Inside a mobile robot's chassis, a cross-wall must keep the top plate from swaying sideways over the floor plate, against 320 N at the top, and stop a 19 kg battery that slides in from the rear. The plates' facing surfaces are 262 mm apart and the side walls 188 mm; the battery's front face, 180 wide and 170 mm high from the floor plate, must come to rest at a plane 17 mm behind the line of M5 screws that enter through both plates at the middle and 70 mm to each side. A wide bundle of cables crosses above the battery, between 214 and 246 mm over the floor plate, and must not chafe; 60 robots are built a year.

A sheet folded to a C does both jobs: its web is the battery's stop, and its two flanges meet the plates. I use 3 mm 5052-H32, laser-cut and folded, 186 mm wide so that it drops between the walls with 1 mm a side.

The flanges are 28 mm deep and point away from the battery, so the web's rear face is flat and clear. Three M5 clinch nuts in each flange let the screws come from outside, where a driver can reach.

The cable port is 130 × 32 mm with 12 mm corners, and takes an edge grommet. It leaves a 28 mm leg on each side, the web's weakest section against sway. Each leg carries 160 N over 32 mm of height: 160 × 16 / (3 × 28² / 6) = 6.5 MPa, so the port costs no useful strength.

The flanges work harder. The push at the top and its reaction at the foot, 262 mm apart, tip the web with 84 N m, half for each flange. If one outer screw holds that alone, 163 mm from the web's far edge, it pulls with 42 000 / 163 = 258 N, 15.5 mm from the middle of the web's thickness. Over a 31 mm width that bends the flange with 258 × 15.5 / (31 × 3² / 6) = 86 MPa, against a yield strength of 160 MPa, so 3 mm sheet is enough.

The model, in CadQuery:

```python
"""Bulkhead. Ties the top plate to the floor plate across the chassis, and is the battery's stop.

z = 0 is the ground, 108 mm below the floor plate's upper face. The robot's nose points to -y, and the screws stand at y = -107."""

import cadquery as cq

CLINCH_HOLE = {3: 4.2, 4: 5.4, 5: 6.4, 6: 8.7}
PLATE_T = 8
FLOOR_Z, TOP_PLATE_Z = 100, 370
FLOOR_TOP_Z = FLOOR_Z + PLATE_T
WALL_X = 94
WALL_T = 3
WALL_FLANGE = 28
BULKHEAD_SCREW_X, BULKHEAD_PORT, BULKHEAD_PORT_Z = (-70, 0, 70), (130, 32, 12), 338
BATTERY = (180, 370, 170)
BATTERY_Y = 95

BULKHEAD_Y = BATTERY_Y - BATTERY[1] / 2
BULKHEAD_SCREWS = [(x, BULKHEAD_Y - 17) for x in BULKHEAD_SCREW_X]

bend, tip = 2 * WALL_T, BULKHEAD_Y - WALL_FLANGE

# Folded sheet: a web with a flange at the floor and one at the top plate
part = (
    cq.Workplane("YZ")
    .moveTo(tip, FLOOR_TOP_Z)
    .lineTo(BULKHEAD_Y - bend, FLOOR_TOP_Z)
    .tangentArcPoint((BULKHEAD_Y, FLOOR_TOP_Z + bend), relative=False)
    .lineTo(BULKHEAD_Y, TOP_PLATE_Z - bend)
    .tangentArcPoint((BULKHEAD_Y - bend, TOP_PLATE_Z), relative=False)
    .lineTo(tip, TOP_PLATE_Z)
    .lineTo(tip, TOP_PLATE_Z - WALL_T)
    .lineTo(BULKHEAD_Y - bend, TOP_PLATE_Z - WALL_T)
    .tangentArcPoint((BULKHEAD_Y - WALL_T, TOP_PLATE_Z - bend), relative=False)
    .lineTo(BULKHEAD_Y - WALL_T, FLOOR_TOP_Z + bend)
    .tangentArcPoint((BULKHEAD_Y - bend, FLOOR_TOP_Z + WALL_T), relative=False)
    .lineTo(tip, FLOOR_TOP_Z + WALL_T)
    .close()
    .extrude(WALL_X - 1, both=True)
)

port_w, port_h, port_r = BULKHEAD_PORT
port = (
    cq.Workplane("XZ", origin=(0, BULKHEAD_Y, BULKHEAD_PORT_Z))
    .rect(port_w, port_h)
    .extrude(WALL_T)
    .edges("|Y")
    .fillet(port_r)
)
part = part.cut(port)

# Screw holes through both flanges
screws = (
    cq.Workplane("XY", origin=(0, 0, FLOOR_TOP_Z))
    .pushPoints(BULKHEAD_SCREWS)
    .circle(CLINCH_HOLE[5] / 2)
    .extrude(TOP_PLATE_Z - FLOOR_TOP_Z)
)
result = part.cut(screws)
```
